Each motor pod of a 2.35 kg drone stands on its own leg, which a user must be able to replace in a field with a hex key. Datum: centre of the pod's joint face, z up.

- Pod: round recess 28.6 mm across and 2.5 mm deep, with a flat 12.8 mm from the centre, on the left as one looks outwards along the arm.
- Four M2.5 threads at ±7 mm along the arm and ±9 mm across it, leaning 6.5° so that they point down and towards the craft's middle.
- The ground is 171 mm below the datum; the foot's middle stands about 19 mm inward.
- Rubber foot: 10 mm across, 10 mm high, with a 7.6 mm plug 10 mm long that ends in an 8.2 mm barb.
- On one of the four legs, a fin 5.5 mm thick is glued to the inner side, just below the flange. A radio aerial comes out of the arm and is glued into the fin's open groove.
- Worst landing: 63 N up and 31 N sideways at the foot.
- Wet grass, 0 to 35 °C.
- 400 a year.

The sideways push governs. Square to the leg, the two landing forces add up to about 38 N, which is 6.4 N m just under the flange. A hollow cone suits that moment: 10 mm across at the foot and 16 mm at the top, over 162 mm. Under the flange it sees 6,400 × 8 / 2,250, about 23 MPa, and the taper keeps mid-leg close to the same. Sintered PA12 carries this at roughly half its strength if the leg is printed lying, with the load along the layers. The bore is open at both ends, so the powder falls out.

The flange is 28 mm across and 3 mm thick, with a flat that sets which way the leg leans. Its screws run parallel to the leg, so a straight driver passes beside it; spot faces leave 2.5 mm under the heads. Four low ribs run down from the flange. At the foot, a 7 mm bore squeezes the rubber plug and a wider groove catches its barb.

Three of the four legs can be replaced with a hex key alone. The one with the fin would still hang on a glued aerial once unscrewed, and could tear it. The aerial's designer is therefore asked to hold it with tape instead of glue: 100 mm of 12 mm electrical tape, wound once round fin and leg over the groove and lapped on itself. The user peels the tape off and lifts the aerial out of the groove before undoing the screws, so this leg needs no other tool either. Its spare comes with a fin already glued on and a fresh strip of tape. The model below is the plain leg, which is the same for all four.

CAD program (OpenSCAD, mm):

```openscad
// Leg.

$fn = 96;

ARM_Z = 176;
CLEAR = 2.9;  // M2.5, ISO 273 medium
PLAY = 0.3;  // a side, between printed pieces
POD_H = 15;
LEG_LEAN = 6.5;
LEG_TOP_D = 16;
LEG_END_D = 10;
LEG_WALL = 1.5;
FLANGE_D = 28;
FLANGE_T = 3;
FLANGE_SUNK = 2.5;
FLANGE_FLAT = 12.5;
LEG_SCREW_AT = [7, 9];
LEG_SCREW_GRIP = 2.5;  // flange left under a screw's spot face
FOOT_H = 10;
FOOT_EDGE = 2;
FOOT_PLUG_L = 10;
BARB_D = 8.2;
BARB_L = 3;
LEG_Z = ARM_Z - POD_H / 2 + FLANGE_SUNK;
LEG_L = (LEG_Z - FOOT_EDGE - (LEG_END_D / 2 - FOOT_EDGE) * sin(LEG_LEAN)) / cos(LEG_LEAN) - FOOT_H + FOOT_EDGE;
eps = 0.01;

module along_leg() {
    rotate([0, LEG_LEAN, 0]) children();
}

module shank() {
    translate([0, 0, -LEG_L])
        cylinder(h = LEG_L, r1 = LEG_END_D / 2, r2 = LEG_TOP_D / 2);
    // Four low ribs run out from under the flange
    for (angle = [0, 90, 180, 270])
        rotate(angle) rotate([90, 0, 0])
            linear_extrude(1.6, center = true)
                polygon([
                    [LEG_TOP_D / 2 - 1, 0],
                    [LEG_TOP_D / 2 - 1, -22],
                    [LEG_TOP_D / 2 + 1.2, 0]
                ]);
}

module flange() {
    translate([0, 0, -FLANGE_T])
        linear_extrude(FLANGE_T)
            difference() {
                circle(d = FLANGE_D);
                translate([-FLANGE_D / 2, FLANGE_FLAT]) square(FLANGE_D);
            }
}

module screw_hole() {
    translate([0, 0, -LEG_SCREW_GRIP - eps])
        cylinder(h = 2 * FLANGE_T + eps, d = CLEAR);
    translate([0, 0, -LEG_SCREW_GRIP - FLANGE_T])
        cylinder(h = FLANGE_T, r = 3);
}

// Plug socket with its barb groove, then the hollow of the leg
module bore() {
    r = LEG_END_D / 2 - LEG_WALL;
    translate([0, 0, -LEG_L])
        rotate_extrude()
            polygon([
                [0, -eps],
                [r, -eps],
                [r, FOOT_PLUG_L - BARB_L - PLAY],
                [BARB_D / 2, FOOT_PLUG_L - BARB_L - PLAY],
                [BARB_D / 2, FOOT_PLUG_L],
                [r, FOOT_PLUG_L],
                [LEG_TOP_D / 2 - LEG_WALL - 0.5, FOOT_PLUG_L + LEG_L],
                [0, FOOT_PLUG_L + LEG_L]
            ]);
}

difference() {
    union() {
        // The shank ends inside the flange
        difference() {
            along_leg() shank();
            translate([0, 0, (FLANGE_D - FLANGE_T) / 2])
                cube(FLANGE_D, center = true);
        }
        flange();
    }
    // along the leg, so that a straight driver passes it
    for (x = [-1, 1], y = [-1, 1])
        translate([x * LEG_SCREW_AT[0], y * LEG_SCREW_AT[1], 0])
            along_leg() screw_hole();
    along_leg() bore();
}
```
